- Sliding upper part of a camera stand, set by hand for height and turn.
- It runs in an aluminium collar with a 35.2 mm bore, 120 mm long. At full height its foot is 16 mm below the collar, and its top must be at least 850 mm above it.
- A head with a 35.15 mm bore is bonded over the top 40 mm.
- Datum: the foot. A plastic piston sits there, held by two opposite screws with 5 mm tips, 8 mm up.
- A gas spring, 19 mm across, hangs inside from a cross pin, 4 mm thick and 35 mm long, 322 mm up. The pin passes through the collar as the pole comes down. A 4 mm lead runs beside it, out to 14 mm from the axis.
- The camera's overhang bends it with up to 19 Nm.
- 60 a year.

The collar fixes the outside at 35 mm. Inside, spring and lead need 28 mm, so a 3 mm wall, with its 29 mm bore, is the thickest that fits in whole millimetres. I take all of it, because the pole's lean matters more than its strength.

The length is 16 + 120 + 954 = 1,090 mm. At full height 19 Nm leans the top by ML²/2EI = 3.2 mm; with a 1.5 mm wall it would be nearly 6 mm. Stress is low: 8.5 MPa in the plain tube, and about three times that, 26 MPa, at the edge of the cross pin's hole.

It is a length of 6061 tube, sawn and drilled in a jig. Left bare, it would gall in the aluminium collar, so I have the tube hard anodised, 0.025 mm thick, before it is drilled; the pin's hole then keeps its size. Half of the layer grows outward, which makes the pole 35.025 mm thick: that leaves 0.175 mm of play in the collar, and 0.125 mm in the head for the adhesive. The pin's hole is 0.02 mm under size, so the pin stays put. But at 35 mm the pin is as long as the pole is thick, and its edges would stand out of the round and score the collar. So I ask the designer of the gas spring's fixing to have it ground to 34 mm. Sunk 0.5 mm at each end, it still has 2.5 mm in each wall. The two holes at the foot are 5.1 mm for the screws' tips.

The model, in CadQuery:

```python
"""Pole."""

import cadquery as cq

TIGHT = 0.02
POLE = (35, 3)  # before hard anodising, which adds 0.025 to the outside
POLE_Z = (600, 1690)
PISTON_SCREW_Z = 8
GAS_SPRING = dict(pin=4, pin_z=322)


def drill(z, diameter):
    """A cutter along y, through both walls of the pole."""
    return cq.Workplane("XZ", origin=(0, 0, z)).circle(diameter / 2).extrude(POLE[0], both=True)


def make_pole():
    return (
        cq.Workplane("XY")
        .circle(POLE[0] / 2)
        .circle(POLE[0] / 2 - POLE[1])
        .extrude(POLE_Z[1] - POLE_Z[0])
        .cut(drill(PISTON_SCREW_Z, 5.1))  # for the tips of the piston's screws
        .cut(drill(GAS_SPRING["pin_z"], GAS_SPRING["pin"] - TIGHT))  # for a pin 34 long, sunk 0.5 at each end
    )


result = make_pole()
```
